A short shaft with a small bevel gear drives the robot's last axis, and it needs a carrier that we can build up on the bench and slide into the wrist. Count from the gear pair's cone point, outward. The wrist has a 36 mm bore that ends at 79 mm in a flat face, with four M3 threads on a 43 mm circle, in a 60 mm wide recess. A reducer closes the recess from 88 mm on, and its 18 mm input hub reaches back in to 66. The shaft is 10 mm and runs in two bearings, 10 x 19 x 5, at 25 to 30 and 55 to 60 mm. The gear meshes about 15 mm out, with some 50 N on its teeth, at 3,000 rpm in grease. One per robot, 60 robots a year.

The gear hangs in front of its bearings, so their spacing counts. With 30 mm between them, 50 N at the teeth puts about 70 N on the nearer bearing. That is slight, and 6061-T6 bar is enough; it is turned and drilled.

The sleeve is 54 mm long and 0.04 mm under 36, so the bore guides it over that length and the gear stays square to its partner. Each bearing has a 19 mm seat, open to its own end. The 16 mm bore between them gives both a shoulder, and the shaft passes it freely.

Beyond the outer bearing the bore opens to 24 mm and leaves 3 mm round the reducer's hub. The flange is 50 mm across and only 4 mm thick. With M3 heads on it, it ends at 86 mm, 2 mm short of the reducer. It stops on the wrist's face, which fixes the gear's depth; a shim behind the gear can correct the mesh.

CAD program (CadQuery, mm):

```python
"""Cartridge."""

import cadquery as cq

FIT = 0.04  # comes off every pilot and keyed shaft
CLEARANCE = {3: 3.4, 4: 4.5, 5: 5.5, 6: 6.6, 8: 9, 10: 11, 12: 13.5}  # ISO 273, medium

WRIST_BORE = 36
MITRE_BEARING = (10, 19, 5)
MITRE_BEARINGS_AT = (25, 55)
MITRE_END = MITRE_BEARINGS_AT[1] + MITRE_BEARING[2]
MITRE_SEAL = (MITRE_BEARING[0], 16, 4)
CARTRIDGE_FACE = 79

start = MITRE_BEARINGS_AT[0]
end = CARTRIDGE_FACE + 4
edge = 0.3
pilot = (WRIST_BORE - FIT) / 2
flange = 50 / 2
seat = MITRE_BEARING[1] / 2
seal = MITRE_SEAL[1] / 2
mouth = 24 / 2
lower_seat = start + MITRE_BEARING[2]
upper_seat = MITRE_BEARINGS_AT[1]

# Outer corners are chamfered.
profile = [
    (pilot - edge, start),
    (pilot, start + edge),
    (pilot, CARTRIDGE_FACE),
    (flange - edge, CARTRIDGE_FACE),
    (flange, CARTRIDGE_FACE + edge),
    (flange, end - edge),
    (flange - edge, end),
    (mouth + edge, end),
    (mouth, end - edge),
    (mouth, MITRE_END),
    (seat + edge, MITRE_END),
    (seat, MITRE_END - edge),
    (seat, upper_seat),
    (seal + edge, upper_seat),
    (seal, upper_seat - edge),
    (seal, lower_seat + edge),
    (seal + edge, lower_seat),
    (seat, lower_seat),
    (seat, start + edge),
    (seat + edge, start),
]

screw_holes = (
    cq.Workplane("XY", origin=(0, 0, CARTRIDGE_FACE))
    .polarArray(43 / 2, 45, 360, 4)
    .circle(CLEARANCE[3] / 2)
    .extrude(4)
)

result = (
    cq.Workplane("XZ")
    .polyline(profile)
    .close()
    .revolve(360, (0, 0, 0), (0, 1, 0))
    .cut(screw_holes)
)
```
